Working cylinder of a small oil damper, clamped endways between a foot valve and a rod guide inside a larger tube.

- Piston: 24.7 mm in diameter, sealed by an O-ring that stands about 25.7 mm across when free on the piston. It slides 70 mm each way.
- Both end fittings have 24.9 mm spigots, and their faces are 151.5 mm apart. The foot valve's spigot carries an O-ring of the same size, 5 mm from its face.
- The outer tube's bore is 35 mm. The space between the tubes stores oil and air, so leave as much as possible.
- Pressure inside reaches 4 MPa with a 120 kg user, and there is nearly none outside. No yielding at 1.5 times that.
- The assembler can't be relied on to tell one end from the other.
- Always in oil, up to 120 °C. 100,000 a year.

The piston and spigots call for a 25 mm bore. Cold-drawn S235 cylinder tube comes with a bore smooth enough for an O-ring, so I saw it and face both ends square, since the fittings seat on them.

A 1 mm wall is enough: 4 MPa x 12.5 mm / 1 mm = 50 MPa of hoop stress, or 75 MPa at 1.5 times the load. It leaves a 4 mm wide ring of space for oil and air.

The O-rings would be cut by a sharp edge. Each mouth therefore opens at 15 degrees over 2 mm, to 26.1 mm, which is wider than the free ring. The foot valve's ring ends up 5 mm in, well past this taper. I cut the same lead-in at both ends and put no ports in the wall, so the tube fits either way round. It stays uncoated, as it lives in oil.

The model, in CadQuery:

```python
"""Inner tube. Plain, with a lead-in at both ends. Oil enters and leaves it through foot valve (the plug) and rod guide, not through its wall, so it fits either way round."""

from math import radians, sqrt, tan
import cadquery as cq

EYE_D = 26
BODY_D, BODY_WALL, BODY_END, RIM_R = 38, 1.5, 181, 4
COVER_T = 1
COVER_FLANGE_D = 34.4
BORE = 25
INNER_WALL = 1
LEAD_IN, LEAD_ANGLE = 2, 15  # where an O-ring enters a tube
PLUG_FLANGE = 3.5
GUIDE_FLANGE = 5
GUIDE_STEP = 2.7
RIM_GRIP = sqrt((RIM_R - BODY_WALL) ** 2 - (COVER_FLANGE_D / 2 - BODY_D / 2 + RIM_R) ** 2)
COVER_Z = BODY_END - RIM_R + RIM_GRIP - COVER_T  # the outer tube's rim is rolled over the edge of a cover, which holds the rod guide down
GUIDE_Z = COVER_Z - GUIDE_STEP - GUIDE_FLANGE
PLUG_Z = EYE_D / 2 + BODY_WALL
INNER_START = PLUG_Z + PLUG_FLANGE
INNER_L = GUIDE_Z - INNER_START


def taper(depth, angle):
    return depth * tan(radians(angle))


bore, outside = BORE / 2, BORE / 2 + INNER_WALL
mouth = bore + taper(LEAD_IN, LEAD_ANGLE)

result = (
    cq.Workplane("XZ")
    .polyline([(mouth, 0), (outside, 0), (outside, INNER_L), (mouth, INNER_L), (bore, INNER_L - LEAD_IN), (bore, LEAD_IN)])
    .close()
    .revolve(360, (0, 0, 0), (0, 1, 0))
)
```
